Design the piece that closes either end of a vehicle's control box. The box must keep out dust and splashes to IP54.

- The box's shell is folded from 1.2 mm steel, 280 mm high and 205 mm deep. Its bends have an outer radius of 2.4 mm, and its ends are open.
- Along the front, the shell has 22 mm lips at top and bottom, ending 118 mm from mid-height. A foam gasket lies on them.
- The closure has to continue this 22 mm land across the end, flush with the lips.
- One M5 cover screw comes at mid-height, 13 mm in from the closure's outer face. The cover must stop 2.8 mm above the land, to squeeze the gasket evenly.
- The closure may add up to 3 mm to the shell's length.

There are two boxes a vehicle, so 240 closures a year.

The gasket needs an unbroken flat frame, so the end plate brings its own part of that frame as a folded lip. Sheet of 1.2 mm DC01 matches the shell, which makes the edge weld easy, and folds tightly.

The plate is 280 x 205 mm and covers the shell's end, with corners rounded to 2.4 mm to follow the shell's bends. The lip is 22 mm deep and 235.4 mm long, so only 0.3 mm stays open to each of the shell's lips, which a weld can close. Relief notches, 1.5 mm wide beside the lip and 3.9 mm deep, let it fold without tearing the corners; the corner welds have to fill them, or spray gets in.

A 7.1 mm hole in the lip takes a pressed M5 standoff, 4 mm long from the sheet's back. It is both the screw's thread and the cover's stop. Laser cutting and one fold make the piece.

CAD program (FreeCAD, mm):

```python
"""Box end. Its outer face is x = 0, its lip points to -x.

y runs along the box's height, from mid-height; z runs from the box's back to its front, so UP here is toward the cover.
"""

import math

import FreeCAD as App
import Part
from FreeCAD import Vector

BOX_H = 280
BOX_D = 205
BOX_T = 1.2
BOX_LIP = 22
LIP_GAP, RELIEF = 0.3, 1.5
SCREW_INSET, COVER_NUT = 13, (5, 7.1, 4)            # pressed standoffs (thread, outside, length) set the gasket's squeeze
DOWN = Vector(0, 0, -1)

TAB_HALF = BOX_H / 2 - BOX_LIP - LIP_GAP
RELIEF_DEPTH = 2 * BOX_T + RELIEF


def bend(radius):
    """A quarter turn of the folded lip, from the end's face to the lip's."""
    x, y, z = -2 * BOX_T, -TAB_HALF, BOX_D - 2 * BOX_T
    mid = radius * math.sqrt(0.5)
    return Part.Arc(Vector(x + radius, y, z), Vector(x + mid, y, z + mid), Vector(x, y, z + radius)).toShape()


plate = Part.makeBox(BOX_T, BOX_H, BOX_D, Vector(-BOX_T, -BOX_H / 2, 0))
corners = [e for e in plate.Edges if e.BoundBox.YLength < 0.01 and e.BoundBox.ZLength < 0.01]
plate = plate.makeFillet(2 * BOX_T, corners)
notch_half = TAB_HALF + RELIEF
plate = plate.cut(Part.makeBox(3 * BOX_T, 2 * notch_half, 2 * RELIEF_DEPTH,
                               Vector(-2 * BOX_T, -notch_half, BOX_D - RELIEF_DEPTH)))

# The section of the folded lip; the inner radius is one thickness
foot = BOX_D - RELIEF_DEPTH
before = Part.makePolygon([
    Vector(-BOX_T, -TAB_HALF, BOX_D - 2 * BOX_T),
    Vector(-BOX_T, -TAB_HALF, foot),
    Vector(0, -TAB_HALF, foot),
    Vector(0, -TAB_HALF, BOX_D - 2 * BOX_T),
])
after = Part.makePolygon([
    Vector(-2 * BOX_T, -TAB_HALF, BOX_D),
    Vector(-BOX_LIP, -TAB_HALF, BOX_D),
    Vector(-BOX_LIP, -TAB_HALF, BOX_D - BOX_T),
    Vector(-2 * BOX_T, -TAB_HALF, BOX_D - BOX_T),
])
section = Part.Wire(before.Edges + [bend(2 * BOX_T)] + after.Edges + [bend(BOX_T)])
lip = Part.Face(section).extrude(Vector(0, 2 * TAB_HALF, 0))

end = plate.fuse(lip).removeSplitter()
end = end.cut(Part.makeCylinder(COVER_NUT[1] / 2, BOX_T, Vector(-SCREW_INSET, 0, BOX_D), DOWN))

result = end
Part.show(result)
```
